- Closes the clean-out opening on top of a hydraulic oil tank. A mechanic removes it with hand tools.
- Seat: a flat frame, 248 x 158 mm, around an opening of 200 x 110 mm.
- Ten M8 threads in the seat, measured from its centre: at ±112 and ±37.3 along by ±67 across, and at ±112 on the centre line.
- Between seat and cover lies a 2 mm oil-proof rubber gasket, 24 mm wide, to be squeezed by 0.4 mm.
- Oil at up to 75 °C splashes the underside. The upper side sees damp and dust under a hood.
- No pressure to speak of in the tank.
- 100 a year.

With hardly any pressure, the gasket sets the thickness. It must stay squeezed midway between screws, which are up to 75 mm apart.

Taking 1 MPa for the squeezed rubber, it pushes with 24 N per mm of seam. A 6 mm plate bows about 0.02 mm between screws. A 3 mm plate would bow eight times as much, some 0.17 mm, and lose nearly half of the 0.4 mm squeeze. So I choose 6 mm.

Mild steel S235 is stiff enough and laser-cuts in one pass, with no bending or machining. The outline matches the seat, with 12 mm corner rounds. The ten holes are 9 mm, so the screws start easily by hand.

Only the outside is powder coated. Hot oil protects the inside, and no coating can flake into the tank.

The part in FreeCAD (millimetres):

```python
"""Tank cover."""

import FreeCAD as App
import Part
from FreeCAD import Vector

CLEAR = {3: 3.4, 4: 4.5, 5: 5.5, 6: 6.6, 8: 9, 10: 11, 12: 13.5, 16: 17.5}
TANK_LID_T = 6
CLEAN_OUT = (200, 110)
CLEAN_OUT_LAP = 24


def holes(d, depth, *points):
    return [Part.makeCylinder(d / 2, depth, Vector(x, y, 0)) for x, y in points]


CLEAN_OUT_SCREWS = [(a * (CLEAN_OUT[0] + CLEAN_OUT_LAP) / 6, b * (CLEAN_OUT[1] + CLEAN_OUT_LAP) / 2) for a in (-3, -1, 1, 3) for b in (-1, 0, 1) if b or abs(a) == 3]
t = TANK_LID_T
hole = CLEAR[8]

length, width = (size + 2 * CLEAN_OUT_LAP for size in CLEAN_OUT)
piece = Part.makeBox(length, width, t, Vector(-length / 2, -width / 2, 0))
corners = [e for e in piece.Edges if e.BoundBox.ZLength > t / 2]
piece = piece.makeFillet(CLEAN_OUT_LAP / 2, corners)
piece = piece.cut(holes(hole, t, *CLEAN_OUT_SCREWS))

result = piece
Part.show(result)
```
